- The board that ends one slope of a dog house roof, at the gable overhang. Boards run down the slope, 71 mm apart.
- Datum: the mouth of a groove in the ridge beam. The groove is 15 mm wide and 8 deep, and the board enters it at 7.5° from square.
- One neighbour: a board 12 mm thick with a central tongue, 3.8 thick, that reaches 6.5 mm into this one's space. The other edge is free and visible.
- The side wall's face is 349 mm down the slope. Water must drop clear of it, but the eave may not pass 500 mm.
- A batten crosses underneath near the eave; the inner battens don't hold this board.
- Rain, sun, and 8 points of moisture swing. The shop's cutters need lips of at least 4 mm.
- 6,000 a year.

A groove on one edge and a plain edge on the other give the slope a clean end. The board is cedar, 12 thick to match its neighbour, which divides into two 4 mm lips and a 4 mm groove.

The groove is 9 deep for a tongue that enters 6.5. The 2.5 mm behind the tongue breaks the creep of water and lets it run out at the eave. As the inner battens don't hold the board, this joint can also be glued, along the grain.

The face is 69.5 wide, which leaves 1.5 mm of the 71 mm pitch.

The length is 459: 7 mm in the ridge's groove, where rain can't reach the end grain, and 452 down the slope. That puts the eave 103 mm past the wall, measured along the slope. The ends are sawn square.

The part in OpenSCAD (millimetres):

```openscad
// Last verge board.

$fn = 96;

THICK_BOARD = 12;
SWELL = 1.5;
RIDGE_LAP = 7;
SLOPE_L = 452;
ROOF_COURSE = 71;
// groove of the roof boards
LIP = 4;
ROOF_GROOVE_D = 9;

// The room behind the tongue breaks the creep of water and drains it at the eave.
module last_verge_section() {
    top = ROOF_COURSE - SWELL;
    back = -THICK_BOARD;
    polygon([
        [0, 0],
        [0, -LIP], [ROOF_GROOVE_D, -LIP], [ROOF_GROOVE_D, back + LIP], [0, back + LIP],
        [0, back], [top, back], [top, 0]
    ]);
}

translate([-RIDGE_LAP, 0, 0])
    rotate([90, 0, 90])
        linear_extrude(height = SLOPE_L + RIDGE_LAP)
            last_verge_section();
```
